A foam fin stands on a foam tailplane, and this part must tie it down to the tail boom of a model glider. Under the tailplane lies a 1.5 mm plate; its top is the datum. Plate and boom have two 3.2 mm holes on the centre line, 70 mm apart, reached from below. Above them the tailplane has 6.6 mm holes, and the fin's foam begins about 9 mm over the datum. The fin is roughly 13 mm thick there and rises 183 mm above the datum. Air load is 5 N sideways, acting 85 mm up. No clamping force may rest on foam. One per aircraft, 12,000 a year.

Two jobs meet here: a hard path for the clamping screws, and a wide grip in soft foam.

Two posts of 6.4 mm go down through the tailplane and stand on the plate, so the screws' clamping force runs through plastic. Each has a tapered pilot, 13 mm deep, for a 2.9 mm tapping screw from below.

A web joins the posts inside the fin and is glued there. It is 20 mm high, 70 mm long at its foot and 2 mm thick. The air load's moment at the web's foot is 5 x 75 = 375 N mm. Spread over the web's side, that presses the foam with 375 / (66 x 20² / 6) = 0.09 MPa at the edges, which light bead foam can take.

ABS glues well and holds tapping screws. The mould parts at the foot of the web; web and posts taper away from it on both sides.

The model, in CadQuery:

```python
"""Tail foot. z points up, and the datum, the plate's top, lies at z = 58; y runs aft from the aircraft's nose."""

import cadquery as cq

TAILPLANE_Z = 62
TAILPLANE_T = 11
SADDLE_Z = TAILPLANE_Z - TAILPLANE_T / 2
SADDLE = (48, 82, 1.5, 4)
TAIL_POSTS, POST_D, FOOT_WEB = (930, 1000), 6.4, (68, 88, 2)  # the tail foot: posts; web from, to, thickness

SADDLE_TOP = SADDLE_Z + SADDLE[2]


def foot_form():
    """The part of the tail foot that stands in the fin."""
    start, top, thick = FOOT_WEB
    r, (front, rear) = POST_D / 2, TAIL_POSTS
    web = (
        cq.Workplane("XY", origin=(0, (front + rear) / 2, start))
        .rect(thick, rear - front)
        .workplane(offset=top - start)
        .center(0, 2.5)
        .rect(thick - 0.5, rear - front - 7)
        .loft(ruled=True)
    )
    for y in TAIL_POSTS:
        web = web.union(cq.Workplane(obj=cq.Solid.makeCone(r, r - 0.1, 5, cq.Vector(0, y, start))))
    return web


foot = foot_form()
for y in TAIL_POSTS:
    base = cq.Vector(0, y, SADDLE_TOP)
    height = FOOT_WEB[0] - SADDLE_TOP
    post = cq.Solid.makeCone(POST_D / 2 - 0.15, POST_D / 2, height, base)
    bore = cq.Solid.makeCone(1.17, 1.03, height + 3, base)
    foot = foot.union(cq.Workplane(obj=post)).cut(cq.Workplane(obj=bore))

result = foot
```
